- Double-acting air piston, 7 bar on either side, 4.95 mm of travel. It drives a gripper's cam.
- Runs in a 40.00 mm anodised bore, greased once. It stops on a flat cap behind and on a flat wall in front.
- Heights from the rear stop face. With the piston on that stop, an air gallery in the bore reaches up to 2.6, and the seal mustn't enter it.
- Drives a hardened 11.96 mm stem that comes in from the front, tapped M5 in its end: 880 N push, 800 N pull. The joint must be airtight.
- Carries a two-way seal (40 × 34 × 1.9) and a split ring magnet (39 × 33 × 3) for switches outside the bore.
- Available: low-head M5 × 8 bolt, head 8.5 × 3.5, tightened to 3 N m. O-ring 12 × 1.
- Up to 11 mm long, -10 to 60 °C, 2,000 made a year.

Everything here is round, so the piston is turned from 6061-T6 bar. Rim, grooves and stem socket are cut in one holding, which keeps them true to each other, and hard anodising protects the rim. It is 39.90 mm across before coating.

Length is 9.5 mm. The magnet takes the rear groove, and the seal groove starts at 5.5 mm, well ahead of the gallery. Both faces have an 18 mm boss, 0.5 mm high, as the stop. Air can then spread over the rest of the face at once.

The stem sits 4 mm deep in its socket, with the O-ring in a groove round it, squeezed by about a fifth. The bolt head is sunk 3.8 mm, so it never touches the cap. Between head and stem a 1.7 mm web is clamped with about 3 N m / (0.2 × 5 mm) = 3 kN, far above the 800 N pull, so the joint stays closed. Under the head that is 3000 / 33 = 91 MPa, which the alloy carries.

CAD program (CadQuery, mm):

```python
"""Piston."""

import cadquery as cq

EDGE = 0.3
COAT = 0.03                                 # fitting bores and slots are cut this much over size, rims under; anodising takes it up
BORE, STEM_D = 40, 12
PISTON_L = 9.5
PISTON_PLAY = 0.07
PISTON_R = (BORE - PISTON_PLAY - COAT) / 2
BOSS_D, BOSS_H = 18, 0.5                    # stops that leave the air a gap at each end
MAGNET_AT = 1.5
MAGNET_ID = 33
MAGNET_T = 3
MAGNET_PLAY = 0.1
SEAL_AT, SEAL_GROOVE_D, SEAL_GROOVE_W = 5.5, 34, 2.5
SOCKET = 4                                  # pilot for the stem
GASKET_AT, GASKET_GROOVE_D, GASKET_GROOVE_W = 6.9, 13.5 + COAT, 1.6
BOLT_HOLE_D, BOLT_SINK_D, BOLT_SINK = 5.5, 9.5, 3.8


def turned(*outline):
    """A solid of revolution about z, from (radius, height) corners."""
    return cq.Workplane("XZ").polyline(outline).close().revolve(360, (0, 0), (0, 1))


def piston_outline():
    """(radius, height) corners of the piston's outside, from its rear stop."""
    r, boss, front = PISTON_R, BOSS_D / 2, PISTON_L - BOSS_H
    return [(boss, 0), (boss + BOSS_H, BOSS_H), (r - EDGE, BOSS_H), (r, BOSS_H + EDGE),
            (r, front - EDGE), (r - EDGE, front), (boss + BOSS_H, front), (boss, PISTON_L)]


def piston_inside():
    """(radius, height) corners of the piston's hole: stem socket, bolt hole, counterbore."""
    socket, floor = (STEM_D + COAT) / 2, PISTON_L - SOCKET
    return [(socket + EDGE, PISTON_L), (socket, PISTON_L - EDGE), (socket, floor), (BOLT_HOLE_D / 2, floor),
            (BOLT_HOLE_D / 2, BOLT_SINK), (BOLT_SINK_D / 2, BOLT_SINK), (BOLT_SINK_D / 2, EDGE), (BOLT_SINK_D / 2 + EDGE, 0)]


# grooves for the magnet, the seal and the gasket
grooves = (
    cq.Workplane("XZ")
    .moveTo(MAGNET_ID / 2, MAGNET_AT)
    .rect(BORE, MAGNET_T + MAGNET_PLAY, centered=False)
    .moveTo(SEAL_GROOVE_D / 2, SEAL_AT)
    .rect(BORE, SEAL_GROOVE_W, centered=False)
    .moveTo(0, GASKET_AT)
    .rect(GASKET_GROOVE_D / 2, GASKET_GROOVE_W, centered=False)
    .revolve(360, (0, 0), (0, 1))
)

result = turned(*piston_outline(), *piston_inside()).cut(grooves)
```
